Design the lever's half of an adjustable linkage. It pushes the carriage of a vacuum gate valve shut and pulls it open.

Distances run from the lever's pin, along the linkage:

- Pin: 10 mm. Its head and retaining ring bear on outer faces 20 mm apart.
- Lever: 10 mm thick, with a 1 mm washer at each side and 0.4 mm of play in all. Its tip has a radius of 12 mm. With the valve open the lever folds to 41° from the linkage, and its flank then reaches in to 34 mm.
- The other half starts at 119 mm. It is tapped M12 x 1, 22 mm deep, and a 6 mm lock nut lies against its face.
- The carriage's pin, parallel to the lever's, is at 193 mm. That length must be adjustable in steps of 0.5 mm.
- Load: 1.8 kN, push or pull.
- High vacuum, 150 °C bake.
- 120 a year.

Two things shape this piece: the lever that folds into it, and the fine setting of its length.

The fork's gap is 10 + 2 x 1 + 0.4 = 12.4 mm, which leaves two cheeks of 3.8 mm in the 20 mm width. The slot keeps its full gap to 40 mm from the pin, because the folded lever reaches in to 34 mm. A slot that ended short of that would stop the valve before it was open.

Beside the pin's bore the cheeks have 2 x 3.8 x 10 = 76 mm², so 1.8 kN gives 24 MPa. Plain 304L bears that easily, and suits vacuum and bake.

The solid head ends at 88 mm. A 12 mm stem goes on to 135 mm, with M12 x 1 on its last 30 mm. It enters the other half by 16 mm, and has 6 mm of tapped depth left for shortening. The pins must stay parallel, so the halves turn by half turns, each worth 0.5 mm.

Fork and stem are machined in one piece, then tumbled and electropolished.

The part in FreeCAD (millimetres):

```python
"""Linkage rod. The lever's half of the linkage: half a turn in the other half moves the carriage by 0.5."""

import FreeCAD as App
import Part
from FreeCAD import Vector

SIDE_PLAY = 0.4
PIN_D = 10
LEVER_T = 10
ROD_D = 12
ROD_L = 135
ROD_HEAD_L = 88
FORK_W = 20
CLEVIS_SLOT = 40
THRUST_WASHER = (10.3, 19, 1)
FORK_GAP = LEVER_T + 2 * THRUST_WASHER[2] + SIDE_PLAY


def fork(length):
    """A forked end along +X, with its pin at the origin."""
    r = FORK_W / 2
    end = Part.Arc(Vector(0, r, -r), Vector(-r, 0, -r), Vector(0, -r, -r)).toShape()
    sides = Part.makePolygon([
        Vector(0, -r, -r),
        Vector(length, -r, -r),
        Vector(length, r, -r),
        Vector(0, r, -r),
    ])
    outline = Part.Face(Part.Wire([end, sides]))
    body = outline.extrude(Vector(0, 0, FORK_W))
    pin_hole = Part.makeCylinder(PIN_D / 2, 2 * FORK_W, Vector(0, 0, -FORK_W))

    g = FORK_GAP / 2
    slot_end = Part.Arc(
        Vector(CLEVIS_SLOT, -FORK_W, -g),
        Vector(CLEVIS_SLOT + g, -FORK_W, 0),
        Vector(CLEVIS_SLOT, -FORK_W, g),
    ).toShape()
    slot_sides = Part.makePolygon([
        Vector(CLEVIS_SLOT, -FORK_W, g),
        Vector(-CLEVIS_SLOT, -FORK_W, g),
        Vector(-CLEVIS_SLOT, -FORK_W, -g),
        Vector(CLEVIS_SLOT, -FORK_W, -g),
    ])
    slot = Part.Face(Part.Wire([slot_end, slot_sides])).extrude(Vector(0, 2 * FORK_W, 0))
    return body.cut(pin_hole).cut(slot)


shank = Part.makeCylinder(ROD_D / 2, ROD_L - ROD_HEAD_L, Vector(ROD_HEAD_L, 0, 0), Vector(1, 0, 0))
rod = fork(ROD_HEAD_L).fuse(shank).removeSplitter()
tip = [e for e in rod.Edges if e.CenterOfMass.x > ROD_L - 0.01]
rod = rod.makeChamfer(0.7, tip)

result = rod
Part.show(result)
```
